- Closes the body of a palm-sized toy drone and stops its circuit board and four motors rising. 200,000 a year.
- Datum: the frame's flat top edge, z = 0, on the centre axis; sizes in mm.
- Frame edge: circle of radius 16.6 plus four diagonal arms, 12.2 wide at the centre, 5.4 at radius 32.4; the corners where they meet the circle are rounded to radius 6. Arm floors at z -2.4 have 1.6 holes at radius 22.
- Motors: 6 across, in 8.2 cups at radius 32.4, tops at z 4.1. Each lifts 0.15 N. Shafts and vents stay open.
- Board: top at z -1, with 1.2 pins at x, y ±11.9 reaching z 0.4.
- A sensor 5 across on the axis looks up and reaches z 8.4; the board's lamps must show.
- Two 0.5 wires, 3.9 apart, enter on each main axis.
- Slots 5 wide at front and rear, out to radius 18, need covering to 17.5.
- Propellers turn above: stay below z 6 within 18 of a motor axis, and below z 5.4 within 1.7.
- Dry use; bright silver look.

The cover has to hold five things down and still let light, shafts and wires through. An ABS injection moulding does this in one piece and takes a metallised finish. All features run up or down, so the mould needs no slides.

The 1 mm shell follows the frame's X. A cap over each motor stops 0.2 mm above the can and overlaps its edge by 0.9 mm round a 4.2 mm hole. That holds the motor without pressing on it. Four hollow posts slip over the board's pins and bear on the board.

Bosses 3 mm across reach down to the arm floors, with 1.1 mm pilots for 1.4 mm screws from below. The centre has a 5.6 mm hole for the sensor and four 1.2 mm slits for the lamps. Gates 4.8 x 0.8 mm let the wires in, and two tabs reach out over the slots. The caps end at z 5.3, under the propellers.

The part in CadQuery (millimetres):

```python
"""Cover. The brief's z = 0 lies at z = 17.8 here."""

import math
import cadquery as cq

DECK = 17.8  # the cover meets the frame's top edge
WALL = 1
DRAFT = 1
LEAN = math.tan(math.radians(DRAFT))
ROTOR_R = 32.4  # from the centre to each rotor
DIAGONAL = 45
PILOT_D = 1.1
BOSS_D = 3
COVER_SCREW_R = 22
HUB_R, HUB_BLEND = 16.6, 6
ARM_ROOT_W, ARM_END_W = 12.2, 5.4  # motor arm, at the centre and at the rotor
TRAY_Z = 15.4
CUP_R = 4.1
PORT_W = 8.6
COVER_TOP, COVER_DOME_R, COVER_MOAT_Z = 25.2, 11.6, 22.1
COVER_LIP = ((12.7, 23.1), (13.5, 23.1))
COVER_SLOPE = ((16.6, 22.4), (23, 21.1), (ROTOR_R + 2, 19.9))
COVER_EDGE = 0.9
COVER_HOLE_D = 5.6
SLIT_W, SLIT_FROM, SLIT_TO = 1.2, 3.9, 10.6
CAP_HOLE_D, CAP_PLAY = 4.2, 0.1
TAB_REACH, TAB_Z = 17.7, 19.5
WIRE_GATE_W, WIRE_GATE_H = 4.8, 0.8
BOARD_POST_D, COVER_PILOT_DEEP = 3.5, 4.5
MOTOR_D = 6
MOTOR_Z = 21.9  # front face of the can
CAP_SEAT_Z = MOTOR_Z + 0.2  # the cap stops the can without bearing on it
CAP_Z = CAP_SEAT_Z + WALL
BOARD_Z = 16
BOARD_T = 0.8
BOARD_TOP = BOARD_Z + BOARD_T
BOARD_PIN_XY = 11.9
BOARD_HOLE_D = 1.5


def level(z):
    """A horizontal workplane at height z."""
    return cq.Workplane("XY", origin=(0, 0, z))


def cones(places, low_r, high_r, height):
    """An upright cone on each of the places."""
    cone = cq.Solid.makeCone(low_r, high_r, height)
    return places.eachpoint(lambda loc: cone.moved(loc), True, combine=True)


def body_outline(inset=0):
    """The X that the frame's tray and the cover share at the deck."""
    root, end = ARM_ROOT_W / 2 - inset, ARM_END_W / 2 - inset
    arm = [(0, -root), (ROTOR_R, -end), (ROTOR_R, end), (0, root), (0, -root)]
    outline = cq.Sketch().circle(HUB_R - inset)
    for i in range(4):
        outline = outline.polygon(arm, angle=DIAGONAL + 90 * i)
    # the corners between hub and arms, without the arm ends
    reach = HUB_R - 1.6
    corners = cq.selectors.BoxSelector((-reach, -reach, -1), (reach, reach, 1))
    return outline.clean().vertices(corners).fillet(HUB_BLEND + inset)


def cover_crown(under=0):
    """The cover's top as a turned body: domed centre, moat, lip and falling shoulders."""
    top, moat = (0, COVER_TOP - under), (COVER_DOME_R, COVER_MOAT_Z - under)
    rise = COVER_TOP - COVER_MOAT_Z
    dome_r = (COVER_DOME_R**2 + rise**2) / (2 * rise)  # level at the axis
    half = math.asin(COVER_DOME_R / dome_r) / 2
    dome_mid = (dome_r * math.sin(half), top[1] - dome_r * (1 - math.cos(half)))
    lip = [(r + under * 0.4, z - under) for r, z in COVER_LIP]
    slope = [(r, z - under) for r, z in COVER_SLOPE]
    return (
        cq.Workplane("XZ")
        .moveTo(*top)
        .threePointArc(dome_mid, moat)
        .lineTo(*lip[0])
        .lineTo(*lip[1])
        .lineTo(*slope[0])
        .threePointArc(slope[1], slope[2])
        .lineTo(slope[2][0], DECK - 1)
        .lineTo(0, DECK - 1)
        .close()
        .revolve(360, (0, 0, 0), (0, 1, 0))
    )


def cover_room():
    """All that is open downward: the hollow X, the seats of the motor cans and the wire gates."""
    motors = level(DECK).polarArray(ROTOR_R, DIAGONAL, 360, 4)
    gates = (
        level(DECK)
        .polarArray(HUB_R - 1.5, 0, 360, 4)
        .box(TAB_REACH - HUB_R + 2, WIRE_GATE_W, WIRE_GATE_H, centered=(False, True, False))
    )
    return (
        level(DECK)
        .placeSketch(body_outline(WALL))
        .extrude(COVER_TOP - DECK, taper=DRAFT)
        .intersect(cover_crown(WALL))
        .union(cones(motors, MOTOR_D / 2 + CAP_PLAY, MOTOR_D / 2 + CAP_PLAY / 2, CAP_SEAT_Z - DECK))
        .union(cones(motors, MOTOR_D / 2 + 0.3, MOTOR_D / 2, 0.5))
        .union(gates)
    )


def on_rim(edge):
    """True for the upper edges of the X, short of the arm ends."""
    middle = edge.positionAt(0.5)
    return edge.BoundingBox().zmin > DECK + 1 and HUB_R - 0.5 < math.hypot(middle.x, middle.y) < ROTOR_R - 1


cover = (
    level(DECK)
    .placeSketch(body_outline())
    .extrude(COVER_TOP + 1 - DECK, taper=DRAFT)
    .intersect(cover_crown())
)
cover = cover.edges().filter(on_rim).fillet(COVER_EDGE)

# over the motors
caps = cones(
    level(DECK).polarArray(ROTOR_R, DIAGONAL, 360, 4),
    CUP_R,
    CUP_R - (CAP_Z - DECK) * LEAN,
    CAP_Z - DECK,
)
caps = caps.edges(">Z").fillet(0.7)

# over the front and rear slots
tabs = (
    level(DECK)
    .polarArray(HUB_R - 1.5, 90, 360, 2)
    .box(TAB_REACH - HUB_R + 1.5, PORT_W, TAB_Z - DECK, centered=(False, True, False))
    .edges(">Z")
    .fillet(0.4)
)
cover = cover.union(caps).union(tabs).cut(cover_room())

boss_top, post_top = COVER_SLOPE[1][1] - 0.4, COVER_SLOPE[0][1] - 0.65

# screw bosses
screws = level(TRAY_Z).polarArray(COVER_SCREW_R, DIAGONAL, 360, 4)
cover = (
    cover.union(cones(screws, BOSS_D / 2 - 0.03, BOSS_D / 2 + 0.04, boss_top - TRAY_Z))
    .cut(screws.circle(PILOT_D / 2).extrude(COVER_PILOT_DEEP))
    .cut(cones(screws, PILOT_D / 2 + 0.2, PILOT_D / 2, 0.3))
)

# posts that hold the board down
posts = level(BOARD_TOP).rarray(2 * BOARD_PIN_XY, 2 * BOARD_PIN_XY, 2, 2)
cover = cover.union(
    cones(posts, BOARD_POST_D / 2 - 0.07, BOARD_POST_D / 2, post_top - BOARD_TOP + 0.1)
).cut(cones(posts, BOARD_HOLE_D / 2, BOARD_HOLE_D / 2 - 0.07, post_top - BOARD_TOP - 0.5))

openings = (
    level(MOTOR_Z - 1)
    .circle(COVER_HOLE_D / 2)
    .polarArray((SLIT_FROM + SLIT_TO) / 2, 0, 360, 4)
    .slot2D(SLIT_TO - SLIT_FROM, SLIT_W)
    .polarArray(ROTOR_R, DIAGONAL, 360, 4)
    .circle(CAP_HOLE_D / 2)
    .extrude(COVER_TOP - MOTOR_Z + 2)
)
result = cover.cut(openings)
```
